Housing for the drive in a toy robot's foot; a flat cover closes it. Positions are (back, up) from the motor's shaft; depths are from the foot's middle plane towards the cover, whose inner face is at 13.

- Motor: front face at 2, body on the far side, 20.1 mm across with flats 15.1 apart, and a boss 6.1 across and 1.6 high.
- Gears, 18.7 mm across, on fixed 1.5 mm pins 12 long: (11.5, 0), from 4 deep, and (23, 0), from 6.8 deep.
- Axle, 3 mm: (34.5, -5), with a 20.7 mm gear and a collar from 4.2 deep. Its wheels begin 15.5 each side of the middle.
- Foot shell, away from the cover: sockets 3.1 across and 3.2 deep at (-15.5, -5.5) and (27.5, 13), from -14.55. A ring at -23.1, behind the 25 mm long motor, keeps it from sliding back.
- Cover: holes for 2.6 mm tapping screws at (-12, 3.5) and (40, 11.3).

At stall the axle carries 0.12 N·m. The floor is 19 mm below the shaft. 200,000 a year.

Gear centres must stay true while the axle's teeth push with 0.12 / 0.010 = 12 N. One ABS moulding therefore holds the motor, both pins and one end of the axle, and only the other ends depend on the cover.

It is a shallow box with a 1.5 mm floor and walls of about 1.3 mm. Behind the floor a sleeve 12 mm long holds the motor by its flats, which takes the reaction torque without screws. The motor's boss centres it in a 6.2 mm hole.

The gear pins press into blind holes, so the cover traps them. Small raised faces round them set the gears' depth.

The axle runs through a tunnel to 14.5 mm beyond the middle plane and bears only in its last 2.8 mm, right beside the wheel. Two pegs reach 3 mm further and locate the case in the foot. The screw bosses end level with the rim.

The model, in CadQuery:

```python
"""Gear case. x is the depth towards the cover, y runs back and z up from the floor; the motor's shaft is at y = -2.5, z = 19."""

import math
import cadquery as cq

PIN_DRAFT = 0.6  # the box, the motor's sleeve and the bosses
SCREW_D = 2.6
PILOT_D = 2.1
BOSS_D = 5.4


def slope(angle):
    return math.tan(math.radians(angle))


def turned(point, *profile):
    """A body of revolution about a line along x through point (y, z). The profile lists (diameter, place) from end to end."""
    corners = [(profile[0][1], 0), *((place, d / 2) for d, place in profile), (profile[-1][1], 0)]
    plane = cq.Plane(origin=(0, *point), xDir=(1, 0, 0), normal=(0, -0.8, 0.6))
    return cq.Workplane(plane).polyline(corners).close().revolve(360, (0, 0, 0), (1, 0, 0))


def post(point, d, tip, root, draft=PIN_DRAFT):
    """A boss or core pin: d across at its tip, growing towards its root."""
    return turned(point, (d, tip), (d + 2 * abs(root - tip) * slope(draft), root))


def outline(corners, at, grow):
    """The rounded outline at x = at, moved out by grow. A corner's third number is its own radius."""
    points = [complex(y, z) for y, z, _ in corners]
    wire = cq.Workplane("YZ", origin=(at, 0, 0))
    for k, point in enumerate(points):
        before, after = point - points[k - 1], points[(k + 1) % len(points)] - point
        u, v = before / abs(before), after / abs(after)
        bend = v / u
        half, normal = math.atan2(bend.imag, bend.real) / 2, -1j * (u + v) / abs(u + v)
        corner = point + normal * grow / math.cos(half)
        r = corners[k][2] + grow * math.copysign(1, half)
        reach = r * abs(math.tan(half))
        crown = corner + (v - u) / abs(v - u) * r * (1 / math.cos(half) - 1)
        start, end = corner - u * reach, corner + v * reach
        wire = wire.lineTo(start.real, start.imag) if k else wire.moveTo(start.real, start.imag)
        wire = wire.threePointArc((crown.real, crown.imag), (end.real, end.imag))
    return wire.close().val()


def prism(corners, tip, root, grow):
    """A drafted extrusion along x: the corners, moved out by grow, at its tip; it widens towards its root."""
    wires = [outline(corners, tip, grow), outline(corners, root, grow + abs(root - tip) * slope(PIN_DRAFT))]
    return cq.Workplane(obj=cq.Solid.makeLoft(wires, True))


def pilot_boss(point, tip, root):
    """A boss for a tapping screw, cored down to its root."""
    core = turned(point, (SCREW_D + 0.1, tip), (PILOT_D, tip - 0.4), (PILOT_D - 2 * abs(root - tip) * slope(PIN_DRAFT), root))
    return post(point, BOSS_D, tip, root).cut(core)


DC_MOTOR_D = 20.1
DC_MOTOR_FLATS = 15.1
DC_MOTOR_BOSS = 6.1
MODULE = 0.5
PINION_TEETH = 10
SPUR_TEETH = 36
WHEEL_D = 28
AXLE_D = 3
GEAR_PIN_D = 1.5
AXLE_COLLAR_T = 1.2
AXLE, GEAR_RISE = (32, WHEEL_D / 2), 5
GEAR_STEP = MODULE * (PINION_TEETH + SPUR_TEETH) / 2
SECOND_GEAR = (AXLE[0] - GEAR_STEP, AXLE[1] + GEAR_RISE)
FIRST_GEAR = (SECOND_GEAR[0] - GEAR_STEP, SECOND_GEAR[1])
MOTOR = (FIRST_GEAR[0] - GEAR_STEP, FIRST_GEAR[1])
MOTOR_X, CASE_FLOOR, CASE_TOP, CASE_HALF = 2, 3.5, 13, 14.5
AXLE_GEAR_WIDE = 3
FIRST_X = 4
SECOND_X = 6.8
GEAR_PIN_X = 1.6  # the pins are trapped between blind holes
CASE = [(-22, 7.8, 4), (20.8, 7.8, 2), (26.9, 1.7, 11.5), (44.3, 1.7, 12), (44.3, 36.5, 6), (20, 36.5, 8), (-22, 30, 5)]
CASE_SCREWS, CASE_PEGS, PEG_D = [(-14.5, 22.5), (37.5, 30.3)], [(-18, 13.5), (25, 32)], 3
AXLE_GEAR_X, AXLE_HUB = CASE_TOP - 0.4 - AXLE_GEAR_WIDE, 4.2
AXLE_COLLAR_X = AXLE_GEAR_X - AXLE_HUB - AXLE_COLLAR_T


def motor_outline(tip, root, grow):
    near = DC_MOTOR_FLATS / 2 + grow
    far = near + abs(root - tip) * slope(PIN_DRAFT)
    flats = (
        cq.Workplane("XZ", origin=(0, *MOTOR))
        .polyline([(tip, -near), (root, -far), (root, far), (tip, near)])
        .close()
        .extrude(15, both=True)
    )
    return post(MOTOR, DC_MOTOR_D + 2 * grow, tip, root).intersect(flats)


def case_peg(point, side, root):
    return turned(point, (4.1, root), (3.6, side * CASE_HALF), (PEG_D, side * CASE_HALF), (PEG_D, side * (CASE_HALF + 2.7)), (PEG_D - 0.6, side * (CASE_HALF + 3)))


def axle_tunnel():
    """The axle bears at the tunnel's far end."""
    return turned(AXLE, (AXLE_D + 0.2, -CASE_HALF - 1), (AXLE_D + 0.2, 2.8 - CASE_HALF), (AXLE_D + 0.7, CASE_FLOOR + 2))


case = (
    prism(CASE, CASE_TOP, MOTOR_X, grow=-0.12)
    .cut(prism(CASE, CASE_FLOOR, CASE_TOP + 1, grow=-1.4))
    .union(motor_outline(MOTOR_X - 12, MOTOR_X, 1.3).cut(motor_outline(MOTOR_X, MOTOR_X - 13, 0.05)))
    .union(post(AXLE, 5.6, -CASE_HALF, MOTOR_X, 1))
)
for peg in CASE_PEGS:
    case = case.union(case_peg(peg, -1, MOTOR_X))
for point in CASE_SCREWS:
    case = case.union(pilot_boss(point, CASE_TOP, CASE_FLOOR))
for gear, x in ((FIRST_GEAR, FIRST_X), (SECOND_GEAR, SECOND_X)):
    case = case.union(post(gear, 3.5, x - 0.15, CASE_FLOOR))
case = case.union(post(AXLE, 5.8, AXLE_COLLAR_X - 0.15, CASE_FLOOR))
for gear in (FIRST_GEAR, SECOND_GEAR):
    case = case.union(post(gear, 2.7, GEAR_PIN_X - 0.9, MOTOR_X))
case = case.cut(axle_tunnel())
holes = [(MOTOR, DC_MOTOR_BOSS + 0.1, MOTOR_X - 0.5), *((gear, GEAR_PIN_D - 0.02, GEAR_PIN_X) for gear in (FIRST_GEAR, SECOND_GEAR))]
for point, d, start in holes:
    case = case.cut(turned(point, (d, start), (d, CASE_TOP)))

result = case
```
